The forked forearm of a robot has an access port in the crotch of its fork. This part closes the port and lets a hose conduit out toward the wrist. Datum: the port's centre, y up.

- Port: 172 mm wide and 196 high, with round ends; flat face round it, 1 mm gasket.
- Six M5 button-head screws at (±82, ±59.5) and (0, ±107), heads 2.75 mm high.
- Conduit of 36 mm at (0, 70), ending 16 mm in front of the face, in a rubber grommet whose groove is 44 across and 3 wide, between flanges 52 across and 3 thick.
- The wrist sweeps past 24 mm in front of the face.
- No load; dust and splashes.
- One per robot, 300 robots a year.

Nothing pushes on this lid, so flat S235 sheet is enough, laser cut in one pass with all its holes and then painted.

The grommet's groove asks for 3 mm, and that thickness also presses the gasket evenly between six screws. Gasket, lid and screw heads stand 1 + 3 + 2.75 = 6.75 mm proud of the face, well short of the wrist's sweep. The grommet's lip reaches 1 + 3 + 3 = 7 mm. The conduit's end comes nearest, at 16 mm, and still leaves 24 - 16 = 8 mm.

The outline repeats the port's shape at 208 × 232 mm. That overlaps the opening by 18 mm all round, and the 5.5 mm screw holes run along the middle of the band. The 44 mm hole for the grommet sits high, where the conduit arrives. Its edge stays 6 mm inside the port's. The grommet's flange behind the lid is 4 mm wider all round, so it clears the forearm by 2 mm.

The model, in OpenSCAD:

```openscad
// Port lid.

$fn = 360;

eps = 0.01;

CLEAR_5 = 5.5;
PORT_LID = [208, 3, 190];
PORT_STRETCH = 24;
GUIDE_RISE = [12, 70];

function bolt_circle(count, pcd, start = 0) =
    [for (k = [0 : count - 1])
        let (a = start + 360 * k / count)
        [pcd / 2 * cos(a), pcd / 2 * sin(a)]];

PORT_HOLES = [for (p = bolt_circle(6, PORT_LID[2], 30))
    [p.x, p.y + sign(p.y) * PORT_STRETCH / 2]];

GROMMET_GROOVE = 44;
GROMMET_AT = [0, GUIDE_RISE[1]];
thickness = PORT_LID[1];

module port_outline(d) {
    hull()
        for (y = [-1, 1] * PORT_STRETCH / 2)
            translate([0, y])
                circle(d = d);
}

module holes(d, places) {
    for (p = places)
        translate([p.x, p.y, -eps])
            cylinder(d = d, h = thickness + 2 * eps);
}

difference() {
    linear_extrude(thickness)
        port_outline(PORT_LID[0]);
    holes(CLEAR_5, PORT_HOLES);
    holes(GROMMET_GROOVE, [GROMMET_AT]);
}
```
